Datum: underside of an aluminium optical block; the optical axis is vertical.
- Carries an objective and moves it 1 mm up and down to focus.
- Block: M22 x 1 thread, 15 deep from the datum; a beamsplitter sits 17.5 above the datum.
- Objective: 20 mm diameter, plano-convex, 4.2 thick, radius 20.7 on top; flat side 23.1 below the datum at mid-focus. It passes a 17 mm beam.
- Drive: gear wheel of module 1, 44 teeth, 20° flanks, 4 thick, lying 16 to 20 below the datum, its axis 38 from the optical axis.
- Stop: a 3 mm screw enters from the side, 7 above the datum, its tip 10 from the axis.
- It is screwed into the block from below. The block is then lowered onto the deck, and the barrel's lower end goes down through a 36 mm hole there. A lid passes 34 below the datum.
- Very light load, small frequent moves, no grease near optics. 300 per year.

A fine thread that turns dry in aluminium suggests brass, which also turns and hobs cleanly. The barrel is turned, then its teeth are hobbed, and it is blackened against reflections.

A 38 mm centre distance with 44 teeth of module 1 leaves 32 teeth here, 34 mm over the tips, which passes the deck's hole. The toothed nose is 12 mm long, so the 4 mm wheel stays in mesh over the whole stroke. A 3 mm relief parts teeth from thread.

A groove 5 mm wide round the thread takes the 3 mm stop screw and so allows 1 mm each way. At its floor 1.3 mm of wall remains. Thread on both sides of the groove keeps at least 8 mm engaged.

The bore is 17 mm for the beam. At the bottom a 20.1 mm seat, 5.3 mm deep, lets the lens's curved face rest on the shoulder, where it is glued.

The part in FreeCAD (millimetres):

```python
"""Lens barrel, upright; z = 0 is its lower end, 26 below the block's underside at mid-focus."""

from math import acos, cos, pi, radians, sin, tan
import FreeCAD as App
import Part
from FreeCAD import Vector

UP = Vector(0, 0, 1)
SIDES = (-1, 1)
DECK_Z = 280
DECK_T = 6
DECK_TOP = DECK_Z + DECK_T
MODULE = 1
BARREL_TEETH = 32
BACKLASH = 0.1
FOCUS = 1
FOCUS_STOP_Z = 7
BARREL_Z, BARREL_L, BARREL_D, BARREL_NOSE, BARREL_THREAD, RELIEF_D, RELIEF_W = 260, 40, MODULE * (BARREL_TEETH + 2), 12, 22, 19.6, 3
STOP_GROOVE = [DECK_TOP + FOCUS_STOP_Z - BARREL_Z + s * (1.5 + FOCUS) for s in SIDES]
APERTURE = 17
LENS_BORE = 20.1
LENS_SEAT = 5.3


def rod(d, z0, z1):
    return Part.makeCylinder(d / 2, z1 - z0, Vector(0, 0, z0))


def cut_teeth(blank, count, z0, z1):
    """The gaps of a spur gear with involute flanks of 20 degrees; a tooth lies on x."""
    pitch, pressure = MODULE * count / 2, radians(20)
    base, root = pitch * cos(pressure), pitch - 1.25 * MODULE

    def flank(r, side):
        roll = acos(min(base / r, 1))
        half = (pi / 2 + BACKLASH / MODULE) / count + tan(roll) - roll - tan(pressure) + pressure
        return Vector(r * cos(half), side * r * sin(half), z0)

    left, right = [[flank(r, s) for r in (root, pitch, pitch + 1.1 * MODULE)] for s in SIDES]
    outline = Part.Wire([
        Part.Arc(*left).toShape(),
        Part.makeLine(left[2], right[2]),
        Part.Arc(*reversed(right)).toShape(),
        Part.makeLine(right[0], left[0]),
    ])
    gap = Part.Face(outline).extrude(UP * (z1 - z0))
    gaps = [gap.rotated(Vector(0, 0, 0), UP, (i + 0.5) * 360 / count) for i in range(count)]
    return blank.cut(gaps)


barrel = cut_teeth(rod(BARREL_D, 0, BARREL_NOSE), BARREL_TEETH, 0, BARREL_NOSE)
barrel = barrel.multiFuse([
    rod(RELIEF_D, 0, BARREL_L),
    rod(BARREL_THREAD, BARREL_NOSE + RELIEF_W, STOP_GROOVE[0]),  # M22 x 1, on both sides of the groove for the stop screw
    rod(BARREL_THREAD, STOP_GROOVE[1], BARREL_L),
]).removeSplitter()
barrel = barrel.cut(rod(APERTURE, 0, BARREL_L))
barrel = barrel.cut(rod(LENS_BORE, 0, LENS_SEAT))

result = barrel.removeSplitter()
Part.show(result)
```
